This is the main structure of a small school robot. Lengths run from the axle line, widths from the middle plane, heights from the floor; mm.

- Two gearmotors: axle 32.5 high, outer faces at ±43. Each has a 4 mm peg 11 ahead, two M3 screws 20.5 ahead and 17.5 apart, and a small strap hook 31.5 ahead. An 8.6 wheel hub reaches in to ±44.2.
- Caster 74 ahead: two M3 screws 26 apart across; it and a circuit board stack 18.6 high.
- Deck resting at 52: M4 screws 61 ahead and 11 behind, at ±32.
- Battery cradle, 40.4 wide: 3.9 pegs 70 ahead at 0 and 22 ahead at ±8, in a face 50 high. A 16 wide strap, 33.5 ahead, closes round it.
- Leads with 10 × 5 plugs rise 50 ahead.
- Metal beams bolt on at nose and tail: M4, 8 pitch.
- Tyres leave 94 between them.
- Caster load up to 57 N.
- Indoors; 2,000 a year.

All the neighbours must line up from one piece, so I fold it from 2 mm aluminium 5052, laser-cut and then bent four times at a 2 mm inside radius. The motors' outer faces put the sides at 90 mm overall.

The front wall turns back into a tongue 38 mm wide over the caster. With 57 N acting 12 mm from the wall, the bend sees 680 N mm on a modulus of 25 mm³, about 27 MPa, far below yield. Pressed standoffs fill the 3 mm between tongue and board. Two 7 mm holes in the top let their punch through.

Deck screws get clinch nuts, since 2 mm of aluminium holds little M4 thread. Long slots pass the strap, and a 16 × 18 mm opening passes the plugs, with holes beside it for cable ties.

The sides extend into round ears with eight M4 holes on a 16 mm circle, and into tails rising at 22° with two rows of three. Two-millimetre reliefs free the front corners for bending. Anodising finishes it.

CAD program (CadQuery, mm):

```python
"""Chassis."""

import math
import cadquery as cq

PITCH = 8
SHEET, BEND_R = 2, 2
BEND_OUT = BEND_R + SHEET
CHASSIS_W, CHASSIS_TOP, CHASSIS_LOW = 90, 52, 20
TOP_FRONT, TOP_REAR = -83, 28
AXLE_Z = 32.5
EAR_X, EAR_D, EAR_BORE, EAR_CIRCLE, EAR_HOLES = -101, 24, 8, 16, 8
BEAM_HOLE = 4.3  # M4 clearance, ISO 273 fine
TAIL_END, TAIL_H, TAIL_ANGLE, TAIL_R = 55.5, 24.5, 22, 3
TAIL_HOLE_X, TAIL_HOLE_Z, TAIL_ROWS = 51, 44, 16
F_BAR = (-73, -57.3, 40.3)  # F-shaped opening: the bar's ends and height
F_LEGS = ((-65, 32), (-58.6, 31))  # its legs: x and lower end
F_W, F_R = 2.6, 0.9
HOOK_SLOT_L, HOOK_SLOT_W = 7, 4.5
HUB_HOLE, PEG_HOLE, M3_CLEAR = 11, 4.5, 3.4
WALL_W, WALL_LOW, WALL_R, RELIEF_D = 80, 30, 4, 2
WALL_HOLE_Y, WALL_HOLE_Z = 12, 39
TONGUE_W, TONGUE_END, TONGUE_Z, TONGUE_R = 38, -67, 21.6, 3
CASTER_X, CASTER_HOLES = -74, 26
CASTER_SCREWS = [(CASTER_X, side * CASTER_HOLES / 2) for side in (-1, 1)]
STANDOFF_D = 4.2
PUNCH_HOLE = 7
OPENING_X, OPENING_L, OPENING_W = -50, 16, 18
SLOT_X, SLOT_L, SLOT_Y, SLOT_W = -25, 64.5, 24.5, 4.5
TIE_Y, TIE_SPAN, TIE_HOLE = 18.5, 7, 3.5  # for the motor leads' ties
CLINCH_HOLE = 5.4
REAR_HOLE_X = 20
CRADLE_PEGS = [(-70, 0), (-22, -PITCH), (-22, PITCH)]
DECK_FIRST = -77
DECK_SCREW_CELLS = [(i, j) for i in (2, 11) for j in (-4, 4)]
DECK_SCREWS = [(DECK_FIRST + i * PITCH, j * PITCH) for i, j in DECK_SCREW_CELLS]
MOTOR_BOLT_X = -20.5
MOTOR_BOLTS = 17.5
MOTOR_PEG_X = -11
MOTOR_HOOK_X = -31.5


def lean(height, angle):
    return height * math.tan(math.radians(angle))


def tail_z(x):
    return TAIL_HOLE_Z + lean(x - TAIL_HOLE_X, TAIL_ANGLE)


def flange_window(x, z, length, height):
    """A rounded opening's tool, centred on x and z in the flange at +y."""
    return (
        cq.Workplane("XZ", origin=(x, CHASSIS_W / 2, z))
        .rect(length, height)
        .extrude(SHEET)
        .edges("|Y")
        .fillet(F_R)
    )


def make_flange():
    """The side flange at +y, below its bend."""
    start, ear_z = CHASSIS_TOP - BEND_OUT, CHASSIS_LOW + EAR_D / 2
    knee = TAIL_HOLE_X - (TAIL_HOLE_Z - TAIL_H / 2 - CHASSIS_LOW) / lean(1, TAIL_ANGLE)
    step = PITCH * math.cos(math.radians(TAIL_ANGLE))
    tail_holes = [
        (x, tail_z(x) + side * TAIL_ROWS / 2)
        for x in (TAIL_HOLE_X - k * step for k in range(3))
        for side in (-1, 1)
    ]
    flange = (
        cq.Workplane("XZ", origin=(0, CHASSIS_W / 2, 0))
        .moveTo(EAR_X, CHASSIS_LOW)
        .lineTo(knee, CHASSIS_LOW)
        .lineTo(TAIL_END, tail_z(TAIL_END) - TAIL_H / 2)
        .lineTo(TAIL_END, tail_z(TAIL_END) + TAIL_H / 2)
        .lineTo(TOP_REAR, tail_z(TOP_REAR) + TAIL_H / 2)
        .lineTo(TOP_REAR, start)
        .lineTo(TOP_FRONT, start)
        .lineTo(TOP_FRONT, CHASSIS_LOW + EAR_D)
        .lineTo(EAR_X, CHASSIS_LOW + EAR_D)
        .threePointArc((EAR_X - EAR_D / 2, ear_z), (EAR_X, CHASSIS_LOW))
        .close()
        .extrude(SHEET)
        .edges("|Y and >X")
        .fillet(TAIL_R)
    )
    flange = (
        flange.pushPoints(tail_holes)
        .circle(BEAM_HOLE / 2)
        .cutThruAll()
        .pushPoints([(TAIL_HOLE_X - step, tail_z(TAIL_HOLE_X - step))])
        .slot2D(2 * PITCH + BEAM_HOLE, BEAM_HOLE, TAIL_ANGLE)
        .cutThruAll()
    )
    front, rear, height = F_BAR
    flange = flange.cut(flange_window((front + rear) / 2, height, rear - front, F_W))
    for x, low in F_LEGS:
        top = height + F_W / 2
        flange = flange.cut(flange_window(x, (low + top) / 2, F_W, top - low))
    flange = (
        flange.pushPoints([(MOTOR_HOOK_X, AXLE_Z)])
        .slot2D(HOOK_SLOT_L, HOOK_SLOT_W)
        .cutThruAll()
    )
    for x, z, d in (
        (0, 0, HUB_HOLE),
        (MOTOR_PEG_X, 0, PEG_HOLE),
        (MOTOR_BOLT_X, MOTOR_BOLTS / 2, M3_CLEAR),
        (MOTOR_BOLT_X, -MOTOR_BOLTS / 2, M3_CLEAR),
    ):
        flange = flange.pushPoints([(x, AXLE_Z + z)]).circle(d / 2).cutThruAll()  # for the gearmotor
    return (
        flange.center(EAR_X, ear_z)
        .circle(EAR_BORE / 2)
        .cutThruAll()
        .polarArray(EAR_CIRCLE / 2, 0, 360, EAR_HOLES)
        .circle(BEAM_HOLE / 2)
        .cutThruAll()
    )


def make_top():
    """The top between its bends."""
    opening = (
        cq.Workplane("XY", origin=(OPENING_X, 0, CHASSIS_TOP - SHEET))
        .rect(OPENING_L, OPENING_W)
        .extrude(SHEET)
        .edges("|Z")
        .fillet(SHEET)
    )
    return (
        cq.Workplane("XY", origin=(0, 0, CHASSIS_TOP - SHEET))
        .moveTo((TOP_FRONT + TOP_REAR) / 2, 0)
        .rect(TOP_REAR - TOP_FRONT, CHASSIS_W - 2 * BEND_OUT)
        .extrude(SHEET)
        .cut(opening)
        .pushPoints([(SLOT_X, SLOT_Y), (SLOT_X, -SLOT_Y)])
        .slot2D(SLOT_L, SLOT_W)
        .cutThruAll()
        .pushPoints([(REAR_HOLE_X, k * PITCH) for k in (-1, 0, 1)] + CRADLE_PEGS)
        .circle(BEAM_HOLE / 2)
        .cutThruAll()
        .pushPoints([(OPENING_X + a * TIE_SPAN / 2, b * TIE_Y) for a in (-1, 1) for b in (-1, 1)])
        .circle(TIE_HOLE / 2)
        .cutThruAll()
        .pushPoints(CASTER_SCREWS)
        .circle(PUNCH_HOLE / 2)
        .cutThruAll()
        .pushPoints(DECK_SCREWS)
        .circle(CLINCH_HOLE / 2)
        .cutThruAll()
    )


def make_wall():
    """The front wall between its bends."""
    start, end = CHASSIS_TOP - BEND_OUT, TONGUE_Z + BEND_OUT
    return (
        cq.Workplane("YZ", origin=(TOP_FRONT - BEND_OUT, 0, 0))
        .moveTo(0, (start + WALL_LOW) / 2)
        .rect(WALL_W, start - WALL_LOW)
        .extrude(SHEET)
        .edges("|X and <Z")
        .fillet(WALL_R)
        .moveTo(0, (WALL_LOW + end) / 2)
        .rect(TONGUE_W, WALL_LOW - end)
        .extrude(SHEET)
        .pushPoints([(WALL_HOLE_Y, WALL_HOLE_Z), (-WALL_HOLE_Y, WALL_HOLE_Z)])
        .circle(BEAM_HOLE / 2)
        .cutThruAll()
    )


def make_tongue():
    return (
        cq.Workplane("XY", origin=(0, 0, TONGUE_Z))
        .moveTo((TOP_FRONT + TONGUE_END) / 2, 0)
        .rect(TONGUE_END - TOP_FRONT, TONGUE_W)
        .extrude(SHEET)
        .edges("|Z and >X")
        .fillet(TONGUE_R)
        .pushPoints(CASTER_SCREWS)
        .circle(STANDOFF_D / 2)
        .cutThruAll()
    )


def bend_profile(plane, centre, sx, sy):
    """The quarter ring of a bend, on the side of its centre that the signs give."""
    x, y = centre
    c = math.sqrt(0.5)
    return (
        plane.moveTo(x + sx * BEND_R, y)
        .lineTo(x + sx * BEND_OUT, y)
        .threePointArc((x + sx * BEND_OUT * c, y + sy * BEND_OUT * c), (x, y + sy * BEND_OUT))
        .lineTo(x, y + sy * BEND_R)
        .threePointArc((x + sx * BEND_R * c, y + sy * BEND_R * c), (x + sx * BEND_R, y))
        .close()
    )


start = CHASSIS_TOP - BEND_OUT
side_bend = bend_profile(
    cq.Workplane("YZ", origin=(TOP_FRONT, 0, 0)), (CHASSIS_W / 2 - BEND_OUT, start), 1, 1
).extrude(TOP_REAR - TOP_FRONT)
side_flange = make_flange().union(side_bend)
wall_bend = bend_profile(cq.Workplane("XZ"), (TOP_FRONT, start), -1, 1).extrude(WALL_W / 2, both=True)
tongue_bend = bend_profile(
    cq.Workplane("XZ"), (TOP_FRONT, TONGUE_Z + BEND_OUT), -1, -1
).extrude(TONGUE_W / 2, both=True)

# corner reliefs
reliefs = (
    cq.Workplane("XY", origin=(0, 0, start))
    .pushPoints([(TOP_FRONT, side * (CHASSIS_W / 2 - BEND_OUT - RELIEF_D / 2)) for side in (-1, 1)])
    .circle(RELIEF_D / 2)
    .extrude(BEND_OUT)
)

result = (
    make_top()
    .union(side_flange)
    .union(side_flange.mirror("XZ"))
    .union(wall_bend)
    .union(make_wall())
    .union(tongue_bend)
    .union(make_tongue())
    .cut(reliefs)
)
```
